- Side plate of a swinging gripper head; it links the head's cross beam to its pivot and to the air cylinder that tips it.
- Datum: the pivot's axis; x toward the fingertips, z up, both in the plate's plane.
- Pivot pin: ground, 10 mm, at (0, 0).
- Cylinder pin: ground, 10 mm, at (40, −44).
- Both pins are clamped in a second plate on the same beam and swing with the head, so neither turns in this plate.
- Cross beam: square stainless tube, 40 mm, centred at (42, −6), running square to the plate. The two must become one piece.
- The cylinder pushes with up to 480 N, shared with a second plate at the beam's other side.
- Thousands of swings a day; slack at the pins would show at the fingertips.
- Light weight matters, as it hangs far out on a robot's wrist.
- Quantity: 2,000 a year.

All three neighbours lie in one plane, so a flat plate does the job. I cut it by laser from 4 mm stainless 304, which welds to the beam without a change of metal.

The beam passes through a 40.3 mm square hole. That locates the plate before welding, and lets the weld run round the tube instead of butting on its face.

Half the cylinder's push, 240 N, presses on 10 × 4 mm at the pin: 6 MPa. Strength isn't the limit; keeping the holes round and in place is. The weld's heat would pull finished holes, so the laser cuts both pin holes to 9 mm only. After welding they are opened up and reamed to 10 mm in a jig, which fixes their distance from each other. The program shows them finished.

The outline follows the three holes with rounded corners and leaves out the rest, so the plate weighs about 0.1 kg. Nearly 13 mm of metal remains between the cylinder pin and the beam, and 17 mm between pivot and beam. Tumbling takes off the burrs.

The part in CadQuery (millimetres):

```python
"""Head ear."""

import cadquery as cq

LEAD = 0.5  # lead-in chamfer
PIN_D = 10
YOKE_T = 4
ROD_PIN = (40, -44)
BEAM_AT = (42, -6)
BEAM_SIDE = 40

HEAD_EAR = [(-16, 10), (-10, -16), (34, -60), (68, -46), (68, 20), (18, 20)]

window = (
    cq.Workplane("XZ")
    .center(*BEAM_AT)
    .rect(BEAM_SIDE + 0.3, BEAM_SIDE + 0.3)
    .extrude(YOKE_T)
    .edges("|Y")
    .fillet(2)
)

piece = (
    cq.Workplane("XZ")
    .polyline(HEAD_EAR)
    .close()
    .extrude(YOKE_T)
    .edges("|Y and (not (>X and >Z))")
    .fillet(10)
    .edges("|Y and >X and >Z")
    .fillet(5)
    .cut(window)
)

# reamed pin holes, sketched in z, x
result = (
    piece.copyWorkplane(cq.Workplane("ZX"))
    .pushPoints([(0, 0), (ROD_PIN[1], ROD_PIN[0])])
    .cskHole(PIN_D, PIN_D + 2 * LEAD, 90)
)
```
